A fan tray for a router needs a box that bridges the space between its frame and its face plate, and carries the handle's pull to the frame. Datum: middle of the box's lower front edge; x forward, z up, in mm.

- Face plate: steel, 127 x 40 x 1.5, fixed flat against the front at x 0; it shares the bending.
- Frame: front wall at x -16, 116 wide, flat up to z 26. Two ears, inner faces at y ±60, have 3.4 holes at x -8.5, z 5 and 16. The screws go in from outside, when the inside can hardly be reached.
- Handle: two M2.5 screws from behind at y ±13.75, z 9, with a pull of 100 N in all.
- Bay: 126.5 wide, ceiling at z 30. Earthing fingers wipe the top from x -11 to -5 and need bare metal within 1.5 of the ceiling.
- 4,000 a year.

Bare metal for the fingers and a bending load point to 1.5 mm galvanised steel, cut by laser and bent on a brake. The top lies at z 29, 1 mm under the ceiling, and is flat where the fingers wipe. A 7 mm lip at the rear butts on the frame's wall and takes the push when the tray goes in.

Two end flanges fit between the ears with 0.1 mm of play a side. They carry clinch nuts in 4.2 mm holes, since a loose nut is hard to hold in the 14.5 mm between web and frame. The flanges are 21 mm high and so end 1 mm below the lip, which is bent first. Slots of 2.5 mm relieve the corners.

Each handle screw pulls with 50 N, 46 mm from a flange: 2,310 N·mm. Web and face plate together have 63.2 × 1.5²/6 = 23.7 mm³ at the holes, which gives 98 MPa; such steel usually yields above 200 MPa.

The part in OpenSCAD (millimetres):

```openscad
// Front cover. Origin in the middle of the web's lower front edge.

$fn = 96;
eps = 0.01;

T = 1;
DECK_Z = 37;
FRONT_X = 66;
WALL_H = 28;
EAR_Y = 61;
WEB_X = 82;  // front face of the web
COVER_HALF_W = 62.5;
COVER_H = 29;  // its top lies 1 under the bay's ceiling
COVER_R = 2;
COVER_Z = DECK_Z - WALL_H;
PLATE_T = 1.5;
COVER_BEND_R = 1.2;
LIP_HALF_W = 59.5;
COVER_BEND_OUT = COVER_BEND_R + PLATE_T;
LIP_H = 7;  // the rear lip butts on the frame's front wall
// end flanges, inside the ears
END_X = 68;
END_H = 21;
END_PLAY = 0.1;
RELIEF = 2.5;
END_Y = EAR_Y - T - END_PLAY;
COVER_SCREW_X = 73.5;
COVER_SCREW_ZS = [14, 25];
HANDLE_SPAN = 27.5;
HANDLE_Z = 18;
HANDLE_CLEAR = 2.9;
HANDLE_YS = [-HANDLE_SPAN / 2, HANDLE_SPAN / 2];
NUT_HOLE = 4.2;

back = FRONT_X - WEB_X;
reach = COVER_HALF_W - END_Y + COVER_BEND_OUT;
under = COVER_H - PLATE_T;  // underside of the top
bend_z = COVER_H - COVER_BEND_OUT;  // where the upper bends end
flange_l = WEB_X - END_X;

function arc(c, r, from, to, n = 24) =
    [for (i = [0:n]) let (a = from + (to - from) * i / n) c + r * [cos(a), sin(a)]];

// side view of a bent sheet: a leg at x = 0 down to foot, a top that runs back
module bent_profile(foot, run) {
    c = [-COVER_BEND_OUT, bend_z];
    polygon(concat(
        [[0, foot]],
        arc(c, COVER_BEND_OUT, 0, 90),
        [[-run, COVER_H], [-run, under]],
        arc(c, COVER_BEND_R, 90, 0),
        [[-PLATE_T, foot]]
    ));
}

// plan view from x0 to x1, with round corners at x1
module rounded_plan(x0, x1, half_w, r) {
    xc = x1 - sign(x1 - x0) * r;
    hull() {
        for (y = [-1, 1])
            translate([xc, y * (half_w - r)])
                circle(r);
        translate([min(x0, xc), -half_w])
            square([abs(xc - x0), 2 * half_w]);
    }
}

// extrudes a side view to both sides of the middle
module across(half_w) {
    rotate([90, 0, 0])
        linear_extrude(2 * half_w, center = true)
            children();
}

// extrudes a front view through the web
module through_web() {
    translate([-PLATE_T - eps, 0, 0])
        rotate([90, 0, 90])
            linear_extrude(PLATE_T + 2 * eps)
                children();
}

module web_and_top() {
    intersection() {
        across(COVER_HALF_W + eps)
            bent_profile(0, -back);
        translate([0, 0, -eps])
            linear_extrude(COVER_H + 2 * eps)
                rounded_plan(eps, back + COVER_BEND_OUT, COVER_HALF_W, COVER_R);
    }
}

module rear_lip() {
    across(LIP_HALF_W)
        translate([back, 0])
            mirror([1, 0])
                bent_profile(COVER_H - LIP_H, -back / 2);
}

// room for the end bends, and their reliefs
module end_room() {
    through_web()
        for (y = [-COVER_HALF_W, COVER_HALF_W])
            translate([y, 0]) {
                square([2 * reach, 2 * END_H + RELIEF], center = true);
                hull()
                    for (dy = [-reach, reach])
                        translate([dy, END_H + RELIEF / 2])
                            circle(d = RELIEF);
            }
}

// end flanges, bent back from the web
module end_flanges() {
    linear_extrude(END_H)
        difference() {
            rounded_plan(-flange_l, 0, END_Y, COVER_BEND_OUT);
            rounded_plan(-flange_l - eps, -PLATE_T, END_Y - PLATE_T, COVER_BEND_R);
        }
}

module screw_holes() {
    across(COVER_HALF_W)
        for (z = COVER_SCREW_ZS)
            translate([COVER_SCREW_X - WEB_X, z - COVER_Z])
                circle(d = NUT_HOLE);
}

module handle_holes() {
    through_web()
        for (y = HANDLE_YS)
            translate([y, HANDLE_Z - COVER_Z])
                circle(d = HANDLE_CLEAR);
}

module front_cover() {
    difference() {
        union() {
            difference() {
                union() {
                    web_and_top();
                    rear_lip();
                }
                end_room();
            }
            end_flanges();
        }
        screw_holes();
        handle_holes();
    }
}

front_cover();
```
